Job: close a micro servo's gears, guide and stop its output, and mount it. Datum: centre of the upper seam, x toward the motor, z up, mm.

- Case below: 21.4 x 11.6, R1; pegs 1.0 x 1.5 at (-9.3, -4.4), (9.3, 4.4); 1.0 thread-forming screws at the other corners, tips at z = 3.4.
- Panel face z = 0; 1.7 screws at x = ±13.4.
- Output gear, x = -4.9: wheel 9.15 diameter, z 3.5 to 6.2; 7.5 rim to 6.65; 4.0 journal to 7.8. A groove, radius 2 to 3.05, floor z = 4.4, holds a 25-degree lug, top z = 5.9, facing +x at mid-travel. Stop it at ±95 degrees; 0.124 N m.
- Gear pin, 1.0, x = 0.85, tip z = 7.3: 23 N sideways.
- Gears on the pin: 9.72 to z = 0.1; 8.86 from 1.8 to 3.2; 3.71 to 6.25.
- Wheel at x = -4.9: 9.70, z 0.4 to 1.5.
- Horn above z = 8.2.

200,000 yearly.

The roof follows the gears: low over the case, with a tower over the output wheel and a lobe over the pin. One ABS moulding does it all, parted at the seam. Walls are 1.05 mm, thinning to about 0.8 to 0.9 mm round the gears.

A sleeve reaches down from the tower's roof and, with a small collar outside, gives the 4 mm journal about 1.5 mm of bearing above its lead-in, with 0.06 mm of play. A sector of that sleeve runs on down into the groove as the stop. It spans 360 - 190 - 25 = 145 degrees, on the side away from the lug at mid-travel.

The pin's tip stands above the lobe's top face, so a small boss covers it. The pin slips in by 1 mm.

The tabs are 1.2 mm thick and taper outward, with 1.9 mm holes. The screws form their threads in 0.8 mm pilots, 3.9 mm deep, so their tips have 0.5 mm to spare.

The model, in CadQuery:

```python
"""Top cover."""

import math
import cadquery as cq

CASE_L, CASE_W, CORNER_R = 21.4, 11.6, 1
WALL, DRUM_T = 1.05, 0.9  # of the case, and of the roofs of tower and lobe
DRAFT = 0.5  # degrees
UPPER_SEAM = 14.4
ROOF = 19
TOWER_TOP = 22
LOBE_TOP = 21.6
EDGE_R = 0.5
INSIDE_R = 0.3  # inside corners
TOWER_D, LOBE_D = 11.4, 5.6
COLLAR_D, COLLAR_H = 4.9, 0.2
PIN_CAP_D, PIN_CAP_TOP = 2.2, 22.4
TAB_SPAN, TAB_T, TAB_ROOT_W, TAB_TIP_W, TAB_R = 30, 1.2, 10.4, 8.2, 0.5
TAB_HOLE_D, TAB_HOLE_PITCH, TAB_BLEND = 1.9, 26.8, 0.4
POST_R = 1.4
POST_X, POST_Y = CASE_L / 2 - POST_R, CASE_W / 2 - POST_R
SCREW_POSTS = [(POST_X, -POST_Y), (-POST_X, POST_Y)]
PEG_POSTS = [(-POST_X, -POST_Y), (POST_X, POST_Y)]
PEG_D = 1
PEG_SEAT_H = 1.7
PEG_PRESS = 0.02
WHEEL_ROOM_D, WHEEL_ROOM_H = 9.95, 1.8  # hollows in the walls beside the first two wheels
TOWER_ROOM_D, LOBE_ROOM_D = 9.6, 3.95  # round the last wheel and its pinion
LEAD_IN, SEAT_LEAD_IN = 0.15, 0.3  # chamfers at fine bores and at seats
OUTPUT_X = -4.9
PIN_X = OUTPUT_X + 5.75
PIN_D = 1
PIN_L = 9.8
PIN_Z = 11.9
PIN_FLOAT = 0.1
PIN_PLAY = 0.01
JOURNAL_D, JOURNAL_PLAY = 4, 0.06
SLEEVE_R, SLEEVE_H = 2.95, 0.7  # the output's bearing reaches down from the tower's roof into the wheel
TRAVEL, OVERTRAVEL = 90, 5  # degrees each way
LUG_ANGLE, STOP_H, STOP_GAP = 25, 2.2, 0.1  # a lug in the groove meets the stop, a sector of the sleeve that runs on down
STOP_ANGLE = 360 - 2 * (TRAVEL + OVERTRAVEL) - LUG_ANGLE
CASE_PILOT_D, CASE_PILOT_H = 0.8, 3.9


def polar(radius, angle):
    return radius * math.cos(math.radians(angle)), radius * math.sin(math.radians(angle))


def lean(depth):
    """How far a drafted face leans over a depth."""
    return depth * math.tan(math.radians(DRAFT))


def drafted(outline, depth, edge_r):
    """A drafted extrusion; edge_r rounds the edges of its far face."""
    return outline.extrude(depth, taper=DRAFT).edges(">Z").fillet(edge_r)


def cylinder(r, height):
    return cq.Workplane().circle(r).extrude(height)


def cone(bottom_r, top_r, height):
    return cq.Workplane(obj=cq.Solid.makeCone(bottom_r, top_r, height))


def mouth(d, size):
    """The lead-in of a bore that opens downward."""
    return cone(d / 2 + size, d / 2 - size, 2 * size)


def drill(body, point, d, depth, play=0):
    """Cuts a bore that opens downward, with its lead-in."""
    body = body.cut(cylinder((d + play) / 2, depth).translate(point))
    return body.cut(mouth(d, LEAD_IN).translate(point))


def sector(inner_r, outer_r, middle, angle, origin):
    """A piece of a ring that spans an angle about the direction middle."""
    start, end = middle - angle / 2, middle + angle / 2
    return (
        cq.Workplane(origin=origin)
        .moveTo(*polar(outer_r, start))
        .threePointArc(polar(outer_r, middle), polar(outer_r, end))
        .lineTo(*polar(inner_r, end))
        .threePointArc(polar(inner_r, middle), polar(inner_r, start))
        .close()
    )


def case_outline():
    return cq.Workplane().placeSketch(cq.Sketch().rect(CASE_L, CASE_W).vertices().fillet(CORNER_R))


def room(depth, wall=WALL):
    """The inside of a case piece, between its four corner posts, with rounded corners."""
    x, y = CASE_L / 2 - wall, CASE_W / 2 - wall
    reach = math.sqrt(POST_R**2 - (POST_R - wall) ** 2)
    post_x, post_y = POST_X - reach, POST_Y - reach  # where the posts meet the walls
    mid_x, mid_y = POST_X - POST_R * math.sqrt(0.5), POST_Y - POST_R * math.sqrt(0.5)
    return (
        cq.Workplane()
        .moveTo(x, -post_y)
        .lineTo(x, post_y)
        .threePointArc((mid_x, mid_y), (post_x, y))
        .lineTo(-post_x, y)
        .threePointArc((-mid_x, mid_y), (-x, post_y))
        .lineTo(-x, -post_y)
        .threePointArc((-mid_x, -mid_y), (-post_x, -y))
        .lineTo(post_x, -y)
        .threePointArc((mid_x, -mid_y), (x, -post_y))
        .close()
        .extrude(depth, taper=DRAFT)
        .edges("not <Z")
        .fillet(INSIDE_R)
    )


def peg_seat(depth):
    """A straight seat that grips a peg; beyond it a drafted hole cores out the post."""
    r = (PEG_D - PEG_PRESS) / 2
    core = cone(r, r - lean(depth - PEG_SEAT_H), depth - PEG_SEAT_H)
    return cylinder(r, PEG_SEAT_H).union(mouth(2 * r, LEAD_IN)).union(core.translate((0, 0, PEG_SEAT_H)))


def tab_blend():
    """The fillet between the tab at the motor end and its wall."""
    x, z = CASE_L / 2 - lean(TAB_T + TAB_BLEND) + TAB_BLEND, TAB_T + TAB_BLEND
    mid_x, mid_z = polar(TAB_BLEND, 225)
    return (
        cq.Workplane("XZ")
        .moveTo(x - 2 * TAB_BLEND, TAB_T)
        .lineTo(x, TAB_T)
        .threePointArc((x + mid_x, z + mid_z), (x - TAB_BLEND, z))
        .lineTo(x - 2 * TAB_BLEND, z)
        .close()
        .extrude(CASE_W / 2 - CORNER_R, both=True)
    )


roof, tower, lobe = ROOF - UPPER_SEAM, TOWER_TOP - UPPER_SEAM, LOBE_TOP - UPPER_SEAM
drums = [(OUTPUT_X, TOWER_D / 2, tower), (PIN_X, LOBE_D / 2, lobe)]  # tower over the output, lobe over the gear pin
ceiling = tower - DRUM_T

cover = drafted(case_outline(), roof, EDGE_R)
for x, r, top in drums:
    drum = cq.Workplane(origin=(x, 0, roof - DRUM_T)).circle(r)
    cover = cover.union(drafted(drum, top - roof + DRUM_T, EDGE_R))
collar = cone(COLLAR_D / 2, COLLAR_D / 2 - COLLAR_H / 2, COLLAR_H)
pin_cap = cylinder(PIN_CAP_D / 2, PIN_CAP_TOP - LOBE_TOP)
cover = (
    cover.union(collar.translate((OUTPUT_X, 0, tower)))
    .union(pin_cap.translate((PIN_X, 0, lobe)))
    .edges(">Z")
    .fillet(INSIDE_R)
)

corners = [(POST_X + DRUM_T, TAB_ROOT_W / 2), (TAB_SPAN / 2, TAB_TIP_W / 2)]
side = corners + [(x, -y) for x, y in reversed(corners)]
tabs = (
    cq.Workplane()
    .polyline(side + [(-x, -y) for x, y in side])
    .close()
    .extrude(TAB_T)
    .edges("|Z and (<X or >X)")
    .fillet(TAB_R)
)
for x in (-TAB_HOLE_PITCH / 2, TAB_HOLE_PITCH / 2):
    tabs = tabs.cut(cylinder(TAB_HOLE_D / 2, TAB_T).translate((x, 0, 0)))
cover = cover.union(tabs)
for angle in (0, 180):
    cover = cover.union(tab_blend().rotate((0, 0, 0), (0, 0, 1), angle))

cover = cover.cut(room(roof - WALL))
wheel_room = cylinder(WHEEL_ROOM_D / 2, WHEEL_ROOM_H)
cover = cover.cut(wheel_room.translate((OUTPUT_X, 0, 0)).union(wheel_room.translate((PIN_X, 0, 0))))
for (x, _, top), d, start in zip(drums, (TOWER_ROOM_D, LOBE_ROOM_D), (0, roof - 2 * WALL)):
    drum = cq.Workplane(origin=(x, 0, start)).circle(d / 2)
    cover = cover.cut(drafted(drum, top - DRUM_T - start, LEAD_IN))

# the output's upper bearing, with a bevel at its root
sleeve = cylinder(SLEEVE_R, SLEEVE_H)
bevel = cone(SLEEVE_R, SLEEVE_R + STOP_GAP, STOP_GAP)
stop = sector(JOURNAL_D / 2, SLEEVE_R, 180, STOP_ANGLE, (OUTPUT_X, 0, ceiling - STOP_H)).extrude(STOP_H)
cover = (
    cover.union(sleeve.translate((OUTPUT_X, 0, ceiling - SLEEVE_H)))
    .union(bevel.translate((OUTPUT_X, 0, ceiling - STOP_GAP)))
    .cut(mouth(JOURNAL_D, SEAT_LEAD_IN).translate((OUTPUT_X, 0, ceiling - SLEEVE_H)))
    .union(stop)
)
# its bore runs on down the stop, behind the last mesh
cover = drill(cover, (OUTPUT_X, 0, ceiling - STOP_H), JOURNAL_D, tower, JOURNAL_PLAY)
# seat of the gear pin
cover = drill(cover, (PIN_X, 0, lobe - DRUM_T), PIN_D, PIN_Z + PIN_L + PIN_FLOAT - LOBE_TOP + DRUM_T, PIN_PLAY)
for x, y in SCREW_POSTS:
    cover = drill(cover, (x, y, 0), CASE_PILOT_D, CASE_PILOT_H)
for x, y in PEG_POSTS:
    cover = cover.cut(peg_seat(roof - WALL).translate((x, y, 0)))

result = cover
```
